A propeller motor on our drone tilts from 5 degrees back to 90 degrees forward. Design the piece that carries it on the tilt axis.

Origin on that axis, x to the right along it, y forward, z up with the motor upright. At the right, an M5 threaded pin enters from outside; its bearing ends at x = 27.5. At the left, a servo hub presents a flat 20 mm flange at x = -28 with two M3 threads 14 mm apart, fore and aft. The motor stands at y = -15 on four M3 screws on a 25 mm circle, its shaft end needing an 11 mm hole. Put its foot about 19 mm up.

The fixed frame between sits on the front end of a 25 mm boom, and its outer faces are at x = 27.5 and x = -23.5. It has side walls up to z = 12.5 behind y = -10, thinning to 2.5 mm, and posts reaching y = 10 that are only 10 mm high above the axis. At 5 degrees back the piece must land on those walls as a stop. Three motor leads of 3.5 mm pass up through it. A cover below needs two M3 threads at x = ±12.5, y = 20.

Thrust is 51 N; the servo can give 2.5 N m. 400 a year.

Thrust acts 15 mm behind the axis, so it asks 0.77 N m of the servo; the servo's own 2.5 N m peak is the harder load. Between two hub screws 14 mm apart, that is about 180 N each, easy for M3 in aluminium.

The piece is a U: a 4 mm plate from z = 15 to 19, with two cheeks 6 mm thick and 22 mm wide. Six millimetres gives the pivot pin's hole 6 mm of M5 thread on the right. Bending from thrust is only around 10 MPa, so the threads and screw heads set the thicknesses.

The plate's rear shoulders are at y = -28, where its underside comes down exactly onto the frame's walls at 5 degrees back. The motor screws are countersunk from below, so their heads don't meet the frame. A 14 mm square slot ahead of the motor's screws passes the leads.

I mill it from 6061 so the pin's hole and the hub's screw holes stay true to one axis, then anodise it.

The model, in FreeCAD:

```python
"""Tilt cradle."""

import math
import FreeCAD as App
import Part
from FreeCAD import Vector

M3_CLEAR = 3.4
M3_SINK = 6.8
BOOM_D = 25
MOUNT_PLATE = 4
MOTOR_PCD = 25
SHAFT_WAY = 11
TILT_LEAD, CRADLE_GAP, TILT_RANGE = 15, 15, [-5, 90]  # leaning back, the cradle lands on the frame's walls before a blade meets the boom
CHEEK_X, CHEEK, CHEEK_WIDTH, CRADLE_FRONT, DISC_PITCH = 28, 6, 22, 25, 14
POST_XS = (27.5, -23.5)
LEAD_SLOT = ((0, 11), (14, 14))
COWL_SCREWS = ((12.5, 20), (-12.5, 20))
SIDES = (1, -1)


def block(xs, ys, zs):
    corner, far = zip(sorted(xs), sorted(ys), sorted(zs))
    return Part.makeBox(*(b - a for a, b in zip(corner, far)), Vector(*corner))


def polar(radius, angle):
    return radius * math.cos(math.radians(angle)), radius * math.sin(math.radians(angle))


MOTOR_SCREWS = [polar(MOTOR_PCD / 2, 45 + 90 * k) for k in range(4)]


def slot(middle, size):
    (x, y), (length, width) = middle, size
    body = block((x - length / 2, x + length / 2), (y - width / 2, y + width / 2), (-20, 20))
    corners = [e for e in body.Edges if e.BoundBox.ZLength > 1]
    return body.makeFillet(3.5, corners)


CRADLE_HALF, CHEEK_FOOT, CRADLE_MOTOR_SCREWS = CHEEK_X + CHEEK, -8, [(x, y - TILT_LEAD) for x, y in MOTOR_SCREWS]
STOP_Y = (BOOM_D / 2 - polar(CRADLE_GAP, TILT_RANGE[0])[0]) / polar(1, -TILT_RANGE[0])[1]  # the plate's shoulders, which land on the frame's walls


def cradle_plate():
    edge = [(15, STOP_Y - 3), (18, STOP_Y), (POST_XS[0], STOP_Y), (CRADLE_HALF, -CHEEK_WIDTH / 2), (CRADLE_HALF, CHEEK_WIDTH / 2), (18, CRADLE_FRONT)]
    outline = edge + [(-x, y) for x, y in edge[::-1]]
    points = [Vector(x, y, CRADLE_GAP) for x, y in outline + outline[:1]]
    plate = Part.Face(Part.makePolygon(points)).extrude(Vector(0, 0, MOUNT_PLATE))
    corners = [e for e in plate.Edges if e.BoundBox.ZLength > 1 and abs(abs(e.CenterOfMass.x) - 18) < 0.1]
    return plate.makeFillet(6.5, corners)


cheeks = [block((side * CHEEK_X, side * CRADLE_HALF), (-CHEEK_WIDTH / 2, CHEEK_WIDTH / 2), (CHEEK_FOOT, CRADLE_GAP)) for side in SIDES]
cradle = cradle_plate().multiFuse(cheeks).removeSplitter()
cradle = cradle.cut(slot(*LEAD_SLOT))
cradle = cradle.cut(Part.makeCylinder(SHAFT_WAY / 2, MOUNT_PLATE, Vector(0, -TILT_LEAD, CRADLE_GAP)))
for x, y in CRADLE_MOTOR_SCREWS:
    at = Vector(x, y, CRADLE_GAP)
    cradle = cradle.cut(Part.makeCylinder(M3_CLEAR / 2, MOUNT_PLATE, at))
    cradle = cradle.cut(Part.makeCone(M3_SINK / 2, M3_CLEAR / 2, (M3_SINK - M3_CLEAR) / 2, at))
for x, y in COWL_SCREWS:
    cradle = cradle.cut(Part.makeCylinder(1.5, MOUNT_PLATE, Vector(x, y, CRADLE_GAP)))
cradle = cradle.cut(Part.makeCylinder(2.5, CHEEK, Vector(CHEEK_X, 0, 0), Vector(1, 0, 0)))
for side in SIDES:
    cradle = cradle.cut(Part.makeCylinder(M3_CLEAR / 2, CHEEK, Vector(-CRADLE_HALF, side * DISC_PITCH / 2, 0), Vector(1, 0, 0)))

result = cradle.removeSplitter()
Part.show(result)
```
